This part is the outer skin of a prosthetic finger. It must grip smooth things, feel soft, and be changed by hand when worn, without glue.

Take x from the finger's hinge axis. It goes over a metal sleeve, 11.4 × 12 mm with 2 mm corners. At x = 27 the finger bends 35° toward the palm. From there a firm tip follows, about 11 mm across, tapering to 9.2 × 10.5 mm and ending in a dome 20.2 mm past the bend.

Two pins lie across the sleeve, with their nearest edge at x = 10.65. Cover them at rest. Drain slots start at x = 9.05 and must stay partly open. The seam at x = 7.2 opens 1.6 mm in use and must stay free.

Wearers pull on this cover to free the finger, with up to 10 N, and pinch with 70 N on the pad. Keep it within 16 mm across. Sweat, soap and kitchen grease. 300 a year.

Silicone grips, stands soap and sweat, and stretches enough to be peeled off, so nothing needs glue. It is pressed between two mould halves round a bent mandrel and peeled off that.

Over the sleeve the inside is moulded 0.5 mm undersize in both directions, so the cover hugs the metal. The bend adds a hook: a pull along the finger has to drag the cover round 35° before it can slip.

The mouth ends at x = 9.9. As moulded that reaches 0.75 mm past the nearer pin, and the cover needs about two fifths of it: the sleeve stretches the cover's girth by about 3.4%, which shortens it by about half as much, nearly 0.3 mm over the 17.1 mm up to the bend. Moulded to x = 10.5, 0.15 mm past that pin, it would leave about 0.1 mm of the pin showing at rest. From 9.9 the mouth ends near 10.2 when stretched on, covers both pins and leaves about 1.1 mm of the drain slots open. Its edge is rounded by 0.3 mm.

Outside it measures 13.8 × 14.4 mm at the mouth, with walls near 1.45 mm as moulded, and stays under 15 mm all along, also when stretched on. On the pad it is only about 1 mm thick, so the grip feels firm. The end is about 2 mm thick, where it knocks against things. A nail 9 mm wide stands 0.5 mm proud on the back.

The model, in CadQuery:

```python
"""Grip cover."""

import math
import cadquery as cq

DEPTH = 11.4
WIDTH = 12
EDGE_R = 2
SEAM_X = 7.2
BEND_X, BEND = 27, 35
FINGERTIP = [(-3, 0, 0, 11.1, 11.7, 2), (3, -0.2, 0, 10.7, 11.5, 2.3), (9, -0.9, 0, 10.1, 11.1, 3.3), (16.1, -1.5, 0, 9.2, 10.5, 4.1)]
FINGERTIP_END = 4.1
COVER_MOUTH_X = 9.9  # as moulded; stretched over the sleeve, the mouth draws back to about 10.2 and still covers both pins
COVER = [(COVER_MOUTH_X, 0, 0, 13.8, 14.4, 3.2), (22, -0.4, 1, 14.1, 14.4, 3.2), (27.6, 0.2, 16, 13.7, 14.3, 3.4),
         (33, 2.7, 30, 13, 14, 4.2), (37.5, 5.6, BEND, 12.5, 13.6, 5), (41.7, 8.3, BEND, 11.5, 12.9, 5.3)]
COVER_END = 5.5
COVER_LIP_R = 0.3
COVER_GRIP = 0.5  # moulded this much smaller than the sleeve that it is stretched over
NAIL_AT, NAIL_FACING = (41.4, 7.6), -21  # the nail is drawn out from this point of the middle plane, in this direction
NAIL_LENGTH, NAIL_WIDTH, NAIL_R = 7.6, 9, 3.4
NAIL_HEIGHT, NAIL_EDGE_R = 0.5, 0.8


def polar(radius, angle):
    """The point at that radius and angle."""
    a = math.radians(angle)
    return cq.Vector(radius * math.cos(a), radius * math.sin(a), 0)


MITRE_PLANE = cq.Plane((BEND_X, 0, 0), (0, 0, 1), polar(1, BEND / 2))


def smooth(rows, count):
    """Rows at even steps on curves that pass through the given rows and never overshoot them."""
    steps = [math.hypot(b[0] - a[0], b[1] - a[1], (b[3] - a[3]) * 0.7) for a, b in zip(rows, rows[1:])]
    rates = [[(v - u) / h for u, v in zip(a, b)] for a, b, h in zip(rows, rows[1:], steps)]
    slopes = [rates[0], *([2 * p * q / (p + q) if p * q > 0 else 0 for p, q in zip(a, b)] for a, b in zip(rates, rates[1:])), rates[-1]]
    out = []
    for i in range(count):
        s, k = i * sum(steps) / (count - 1), 0
        while k < len(steps) - 1 and s > steps[k]:
            s, k = s - steps[k], k + 1
        t, h = s / steps[k], steps[k]
        out.append([(1 + 2 * t) * (1 - t) ** 2 * a + t * (1 - t) ** 2 * h * p + t * t * (3 - 2 * t) * b + t * t * (t - 1) * h * q
                    for a, b, p, q in zip(rows[k], rows[k + 1], slopes[k], slopes[k + 1])])
    return out


def finger_form(rows, end, count):
    """A loft through rounded rectangles, closed by a dome that is `end` long."""
    x, y, lean, depth, width, radius = rows[-1]
    dome = []
    for size in (0.95, 0.85, 0.7, 0.5, 0.3, 0.12):
        reach = polar(end * math.sqrt(1 - size ** 2), lean)
        dome.append((x + reach.x, y + reach.y, lean, depth * size, width * size, radius * size))
    sections = []
    for x, y, lean, depth, width, radius in smooth(rows + dome, count):
        plane = cq.Plane((x, y, 0), polar(1, lean + 90), polar(1, lean))
        face = cq.Face.makePlane(width, depth)
        face = face.fillet2D(radius, face.Vertices())
        sections.append(face.outerWire().moved(cq.Location(plane)))
    return cq.Workplane(obj=cq.Solid.makeLoft(sections).clean())


def beyond_mitre():
    """All the space on the fingertip's side of the mitre."""
    return cq.Workplane(MITRE_PLANE).box(100, 100, 50, centered=(True, True, False))


def sleeve_form(less=0.0):
    """The outside of the metal sleeve, up to the mitre of the bend."""
    return (
        cq.Workplane("YZ")
        .workplane(offset=SEAM_X)
        .sketch()
        .rect(DEPTH - less, WIDTH - less)
        .vertices()
        .fillet(EDGE_R - less / 2)
        .finalize()
        .extrude(BEND_X)
        .cut(beyond_mitre())
    )


def fingertip_form():
    """The fingertip's outside, from the mitre on."""
    return (
        finger_form(FINGERTIP, FINGERTIP_END, 22)
        .rotate((0, 0, 0), (0, 0, 1), BEND)
        .translate((BEND_X, 0, 0))
        .intersect(beyond_mitre())
    )


def cover_outside():
    raised = [(x, y, lean, depth + 2 * NAIL_HEIGHT, width + 2 * NAIL_HEIGHT, radius + NAIL_HEIGHT) for x, y, lean, depth, width, radius in COVER]
    nail = (
        cq.Workplane(cq.Plane((*NAIL_AT, 0), (0, 0, 1), polar(1, NAIL_FACING)))
        .sketch()
        .rect(NAIL_WIDTH, NAIL_LENGTH)
        .vertices()
        .fillet(NAIL_R)
        .finalize()
        .extrude(DEPTH)
        .intersect(finger_form(raised, COVER_END + NAIL_HEIGHT, 30))
    )
    nail = nail.faces("not %BSPLINE").edges("%BSPLINE").fillet(NAIL_EDGE_R)
    return (
        finger_form(COVER, COVER_END, 30)
        .faces("<X")
        .edges()
        .fillet(COVER_LIP_R)
        .union(nail)
    )


def cover_inside():
    """The sleeve and the fingertip, which the cover is stretched over."""
    return sleeve_form(COVER_GRIP).union(fingertip_form())


result = cover_outside().cut(cover_inside())
```
